The body of an angle radiator valve joins a G1/2 supply pipe, whose end is up to 15 mm long, to an outlet at 90 degrees, and carries the valve's seat. Heights are from the crossing of the two axes. An M30 x 1.5 male thread ends at +22 mm. A cartridge seats on that face with an M18 x 1 thread that reaches 7.5 mm down; it ends at +6 mm and carries a 13.5 x 1.5 O-ring on a 13.6 mm groove centred at +8.2 mm. A 45 degree rubber cone comes down to shut, its 12 mm edge then at -5.5 mm. On the outlet, a face 26 mm out meets a 24.3 mm shoulder. A 20.4 mm nose enters 5.2 mm, with a 17 x 2 O-ring on a 17.3 mm groove, and a G3/4 nut pulls with 8.9 kN. A 34 mm cap comes down to +13 mm. Water reaches 110 °C, with a 15 bar test; 100,000 are needed a year.

Three threaded ends and a right angle would waste much brass if cut from a block, so at this volume the body is forged in CW617N, then bored, threaded, polished and chromed. Both axes lie in the die's parting plane.

The seat is a 9 mm bore with a 0.5 mm chamfer at 45 degrees, matching the cone; its upper edge is at -6.5 mm. Above it a 16 mm chamber squeezes the cartridge's O-ring from 1.5 to 1.2 mm. The outlet socket is 20.5 mm wide, which squeezes its ring by 20%, and 5.5 mm deep, so the nose never bottoms before the shoulder seats.

The inlet has 13 mm of thread and a 3 mm relief, enough for the longest pipe end. Its hexagon is 26 mm across flats. The thinnest wall, about 1.75 mm beside that relief, sees 9 MPa at 15 bar. The outlet branch is 23 mm across, so it passes about 1.3 mm under the cap's edge, where it begins to flare.

The model, in FreeCAD:

```python
"""Body."""

import FreeCAD as App
import Part
from FreeCAD import Vector
from math import ceil, copysign, cos, radians, sin, sqrt, tan

G12 = 20.955
G34 = 26.441
G_CHAMFER = 1.2
G_RELIEF = 3
NECK_D, NECK_PITCH, M_ANGLE = 30, 1.5, 60  # M30 x 1.5 for a thermostatic head
NECK_DEPTH, NECK_ROOT, NECK_START = 0.95, 0.25, 15.5  # ISO 965 class 6g
CREST_UNDER = 0.15
INSERT_D = 18
FINE_PITCH = 1
FINE_RELIEF = 1.6
INSERT_CORE = INSERT_D - FINE_PITCH
RELIEF_OVER = 0.3  # an inside relief is this much wider than its thread
EDGE = 0.3
DRILL_POINT = 0.3
BRANCH_D = 23
FLARE = 2.5
SPIGOT_ROOT = 18.5
NECK_TOP, SPIGOT_FACE = 22, 26
INLET_FACE, INLET_THREAD = -25, 13  # with its relief it takes the longest R1/2 pipe end of ISO 7-1, 15 long
BARREL_TOP_D, BARREL_FOOT_D, BARREL_END, BLEND = 23.5, 25, 13.3, 1.5
FLARE_END, NECK_FOOT = 15.6, 16.5
INLET_AF, INLET_CORNER, THROAT = 26, 1.5, 1
SEAT_D, SEAT_Z, SEAT_LAND, CHAMBER_D, CHAMBER_TOP = 9, -6.5, 0.5, 16, 12.4
PORT_D, PORT_END, PORT_TOP, PASSAGE_D, PASSAGE_END = 12, 5.3, 10.5, 18, 13.5
SOCKET_D, SOCKET_DEPTH = 20.5, 5.5


def revolved(contour, plane=App.Placement()):
    """Revolves a list of (diameter, z) about the plane's z. A third number is the radius of an arc to that point."""
    d, z = contour[0]
    first, start = Vector(0, 0, z), Vector(d / 2, 0, z)
    edges = [Part.LineSegment(first, start).toShape()]
    for d, z, *arc in contour[1:]:
        end = Vector(d / 2, 0, z)
        if arc:
            chord = end - start
            sag = abs(arc[0]) - sqrt(arc[0] ** 2 - (chord.Length / 2) ** 2)
            bulge = Vector(-chord.z, 0, chord.x) * (copysign(sag, arc[0]) / chord.Length)
            edges.append(Part.Arc(start, (start + end) * 0.5 + bulge, end).toShape())
        else:
            edges.append(Part.LineSegment(start, end).toShape())
        start = end
    if d:
        end = Vector(0, 0, z)
        edges.append(Part.LineSegment(start, end).toShape())
        start = end
    edges.append(Part.LineSegment(start, first).toShape())
    solid = Part.Face(Part.Wire(edges)).revolve(Vector(0, 0, 0), Vector(0, 0, 1), 360)
    solid.Placement = plane
    return solid


def rod(d, z0, z1):
    return Part.makeCylinder(d / 2, z1 - z0, Vector(0, 0, z0))


def hexagon(across_flats, z0, z1, corner, turn=0):
    r = across_flats / cos(radians(30)) / 2
    angles = [radians(turn + 60 * k) for k in range(6)]
    points = [Vector(r * cos(a), r * sin(a), z0) for a in angles]
    prism = Part.Face(Part.makePolygon(points + points[:1])).extrude(Vector(0, 0, z1 - z0))
    upright = [e for e in prism.Edges if abs(e.Vertexes[0].Z - e.Vertexes[-1].Z) > 0.1]
    return prism.makeFillet(corner, upright)


def thread_groove(root_d, depth, root, pitch, angle, z0, z1):
    """The turns of a thread's groove, from z0 until it is clear of z1."""
    floor, rise = root_d / 2, depth + 0.05
    mouth = root / 2 + rise * tan(radians(angle / 2))
    profile = Part.makePolygon([
        Vector(floor, 0, root / 2),
        Vector(floor, 0, -root / 2),
        Vector(floor + rise, 0, -mouth),
        Vector(floor + rise, 0, mouth),
        Vector(floor, 0, root / 2),
    ])
    helix = Part.Wire(Part.makeHelix(pitch, pitch, floor))
    turn = helix.makePipeShell([profile], True, True)
    return [turn.translated(Vector(0, 0, z0 + k * pitch)) for k in range(ceil((z1 - z0) / pitch + 0.5))]


OUTLET = App.Placement(Vector(0, 0, 0), App.Rotation(Vector(1, 0, 0), 90))
INLET_FLOOR, SOCKET_FLOOR = INLET_FACE + INLET_THREAD + G_RELIEF, SPIGOT_FACE - SOCKET_DEPTH
BARREL = [(BARREL_FOOT_D, -BARREL_END), (BARREL_TOP_D, BARREL_END)]
BRANCH = [(BRANCH_D, 0), (BRANCH_D, SPIGOT_ROOT - FLARE), (G34 - 1, SPIGOT_ROOT - EDGE, FLARE)]
NECK_CREST = NECK_D - CREST_UNDER
NECK = [(NECK_D - 2, NECK_TOP), (NECK_CREST, NECK_TOP - 1), (NECK_CREST, NECK_FOOT),
        (BARREL_TOP_D + 3, FLARE_END), (BARREL_TOP_D, BARREL_END, -FLARE)]
INLET_END = [(INLET_AF - 1, INLET_FACE), (INLET_AF + 4, INLET_FACE + 1.5), (INLET_AF + 4, -NECK_FOOT),
             (BARREL_FOOT_D + 3, -FLARE_END), (BARREL_FOOT_D, -BARREL_END, FLARE)]
SPIGOT = [(G34 - 2 * G_CHAMFER, SPIGOT_FACE), (G34, SPIGOT_FACE - G_CHAMFER), (G34, SPIGOT_ROOT + 0.2), BRANCH[-1][:2]]
NECK_BORE = [(INSERT_D + 0.4, NECK_TOP), (INSERT_D, NECK_TOP - 0.2), (INSERT_D, CHAMBER_TOP),
             (INSERT_CORE, CHAMBER_TOP), (CHAMBER_D, CHAMBER_TOP - 1.1), (CHAMBER_D, SEAT_Z),
             (SEAT_D + 2 * SEAT_LAND, SEAT_Z), (SEAT_D, SEAT_Z - SEAT_LAND)]
INLET_BORE = [(G12 + 2 * EDGE, INLET_FACE), (G12, INLET_FACE + EDGE), (G12, INLET_FLOOR),
              (SEAT_D + 2 * THROAT, INLET_FLOOR), (SEAT_D, INLET_FLOOR + THROAT)]
OUTLET_BORE = [(SOCKET_D + 0.8, SPIGOT_FACE), (SOCKET_D, SPIGOT_FACE - 0.9), (SOCKET_D, SOCKET_FLOOR),
               (PASSAGE_D, SOCKET_FLOOR), (PASSAGE_D, PASSAGE_END), (PORT_D, PORT_TOP), (PORT_D, PORT_END)]
NECK_RELIEF = INSERT_D + RELIEF_OVER, CHAMBER_TOP, CHAMBER_TOP + FINE_RELIEF
INLET_RELIEF = G12 + RELIEF_OVER, INLET_FLOOR - G_RELIEF, INLET_FLOOR


def body_outside():
    tee = revolved(BARREL).fuse(revolved(BRANCH, OUTLET))
    seam = [e for e in tee.Edges if isinstance(e.Curve, Part.BSplineCurve)]
    return (
        tee.makeFillet(BLEND, seam)
        .fuse(revolved(NECK))
        .fuse(revolved(SPIGOT, OUTLET))
        .fuse(hexagon(INLET_AF, INLET_FACE, -BARREL_END, INLET_CORNER, turn=30).common(revolved(INLET_END)))
    )


body = (
    body_outside()
    .cut(revolved(NECK_BORE))
    .cut(revolved(INLET_BORE))
    .cut(rod(SEAT_D, INLET_FLOOR, SEAT_Z))
    .cut(revolved(OUTLET_BORE + [(0, PORT_END - DRILL_POINT * PORT_D)], OUTLET))
    .cut(rod(*NECK_RELIEF))
    .cut(rod(*INLET_RELIEF))
    .removeSplitter()
)
for turn in thread_groove(NECK_D - 2 * NECK_DEPTH, NECK_DEPTH, NECK_ROOT, NECK_PITCH, M_ANGLE, NECK_START, NECK_TOP):
    body = body.cut(turn)

result = body
Part.show(result)
```
